This cap closes the rear of a dry electronics tube at 150 m, 1.5 MPa. Datum: tube axis, x to port, y up, z inward from the cap's outer face.

- Tube, 170 outside: its end is at z 6. Counted from that end, its bore is 164 for 10.5 mm, then a ramp, then 162 from 13.5 to 31 mm. Four M4 screws come in radially, 7 mm from its end, at 55°, 125°, 215° and 325°.
- Fittings with face seals: connectors, 5/8-18 at (0, 42) and 7/16-20 at (30, −47); depth sensor, 7/16-20 at (−30, −47); vent plug, 7/16-20 at (−34, 42).
- Outside: an anode, M4, at the centre.
- Inside, M4: converter, 111 x 36 mm, at (±35, −14), shedding its heat here; drawer connector at (±23, 16); earth at (30, 42). Both units stand on a face at z 14.

It is pulled by hand on the quay, often after months in salt water. 60 a year.

The cap must resist the sea, pass heat and come out again. I turn it from 6061-T6 and hard anodise it, leaving threads and the earth contact bare. The sea reaches the threads of the radial screws and the anode, so their stainless screws are set in jointing paste, or they would seize.

The plate is 14 mm thick. It rests on the tube's end, on a ring of 167 mm mean diameter. Over that span, 1.5 MPa bends it with 1.24 x 1.5 x (83.5/14)² = 66 MPa. At a port's edge that may double, still only half of the alloy's yield. The sea presses the flange onto the tube, so the radial screws only hold the cap in air. A tube that has leaked at depth can come up with pressure inside, which throws the cap once these screws are out; so the vent plug is opened first, slowly.

The spigot, 161.9 mm across, carries two grooves for 3 mm O-rings, one as a reserve. Its outer part is 163.9 mm and fills the tube's wider mouth, where the screws enter. The rings so pass the screw holes untouched.

Inside, a recess of 130 mm gives the converter a flat seat; its corners reach a radius of 64. The recess widens to 150 mm further in, which saves weight. Blind M4 threads stop inside the plate, so they can't leak. Two notches in the flange let screwdrivers lever a stuck cap out.

The model, in CadQuery:

```python
"""Pod rear cap."""

import math
import cadquery as cq

M4, M4_PITCH = 4, 0.7  # metric coarse
PORT_D = 11.11  # port of a bulkhead connector, 7/16-20 UNF
TETHER_PORT_D = 15.88  # 5/8-18 UNF
GROOVE_3 = (3.6, 2.4)
UP, DOWN = (0, 0, 1), (0, 0, -1)
SIDES = (-1, 1)  # starboard, port


def polar(r, angle, z=0):
    return (r * math.cos(math.radians(angle)), r * math.sin(math.radians(angle)), z)


POD_D = 170
POD_LAND_D = 162
POD_MOUTH_D = 164
POD_MOUTH_LEN = 10.5
POD_CAP_FLANGE, POD_CAP_T, POD_CAP_END, POD_SCREW_AT = 6, 14, 35, 7
POD_SCREW_ANGLES = (55, 125, 215, 325)  # a cap fits one way only
POD_CAP_STEP = POD_CAP_FLANGE + POD_MOUTH_LEN - 0.5
POD_GROOVES = [(POD_LAND_D - 2 * GROOVE_3[1], z, GROOVE_3[0]) for z in (21.5, 28)]
POD_PRY = (POD_MOUTH_D / 2 + 0.2, POD_CAP_FLANGE - 3)  # x and z of the corner of two notches in the flange, in which screwdrivers lever the cap out
TETHER_PORT, BEACON_PORT, DEPTH_PORT, VENT_PORT = (0, 42), (30, -47), (-30, -47), (-34, 42)
CONVERTER_Y = -14
CONVERTER_SCREW = 35
EARTH_STUD = (30, 42)
DOCK_Y = 16
DOCK_SCREW = 23

# place, direction and depth of full thread
POD_CAP_TAPS = [(polar(POD_MOUTH_D / 2 - 0.05, a, POD_CAP_FLANGE + POD_SCREW_AT), polar(-1, a), 10.5) for a in POD_SCREW_ANGLES]
DOCK_TAPS = [((side * DOCK_SCREW, DOCK_Y, POD_CAP_T), DOWN, 8) for side in SIDES]
CONVERTER_TAPS = [((side * CONVERTER_SCREW, CONVERTER_Y, POD_CAP_T), DOWN, 8) for side in SIDES]
REAR_CAP_TAPS = POD_CAP_TAPS + DOCK_TAPS + [((*EARTH_STUD, POD_CAP_T), DOWN, 8.5)] + CONVERTER_TAPS + [((0, 0, 0), UP, 8)]


def tapped(at, along, depth):
    """An M4 thread at its major diameter; it ends in its tap drill's point."""
    drill_d = M4 - M4_PITCH
    drill_depth = depth + 2 * M4_PITCH
    bit = (
        cq.Workplane("XZ")
        .polyline([
            (0, -0.3),
            (M4 / 2, -0.3),
            (M4 / 2, depth),
            (drill_d / 2, depth),
            (drill_d / 2, drill_depth),
            (0, drill_depth + 0.3 * drill_d),
        ])
        .close()
        .revolve(360, (0, 0, 0), (0, 1, 0))
    )
    return bit.val().moved(cq.Plane(origin=at, normal=along).location)


flange_r = POD_D / 2
mouth_r = POD_MOUTH_D / 2 - 0.05
land_r = POD_LAND_D / 2 - 0.05

cap = (
    cq.Workplane("XZ")
    .polyline([
        (0, 0),
        (flange_r - 1, 0),
        (flange_r, 1),
        (flange_r, POD_CAP_FLANGE - 0.5),
        (flange_r - 0.5, POD_CAP_FLANGE),
        (mouth_r, POD_CAP_FLANGE),
        (mouth_r, POD_CAP_STEP - 0.5),
        (mouth_r - 0.5, POD_CAP_STEP),
        (land_r, POD_CAP_STEP),
        (land_r, POD_CAP_END - 1),
        (land_r - 1, POD_CAP_END),
        (75.5, POD_CAP_END),
        (75, POD_CAP_END - 0.5),
        (75, 21),
        (65, 18),
        (65, POD_CAP_T),
        (0, POD_CAP_T),
    ])
    .close()
    .revolve(360, (0, 0, 0), (0, 1, 0))
)

for d, z, width in POD_GROOVES:
    cap = cap.cut(cq.Workplane("XY", origin=(0, 0, z)).circle(d / 2 + 6).circle(d / 2).extrude(width))

pry_x, pry_z = POD_PRY
for side in SIDES:
    cap = cap.cut(
        cq.Workplane("XY", origin=(side * (pry_x + 5), 0, pry_z))
        .box(10, 2 * pry_x, 10, centered=(True, True, False))
    )

ports = cq.Workplane("XY", origin=(0, 0, -1))
cap = cap.cut(ports.center(*TETHER_PORT).circle(TETHER_PORT_D / 2).extrude(POD_CAP_T + 2))
for port in (BEACON_PORT, DEPTH_PORT, VENT_PORT):
    cap = cap.cut(
        cq.Workplane("XY", origin=(*port, -1)).circle(PORT_D / 2).extrude(POD_CAP_T + 2)
    )

for at, along, depth in REAR_CAP_TAPS:
    cap = cap.cut(cq.Workplane(obj=tapped(at, along, depth)))

result = cap
```
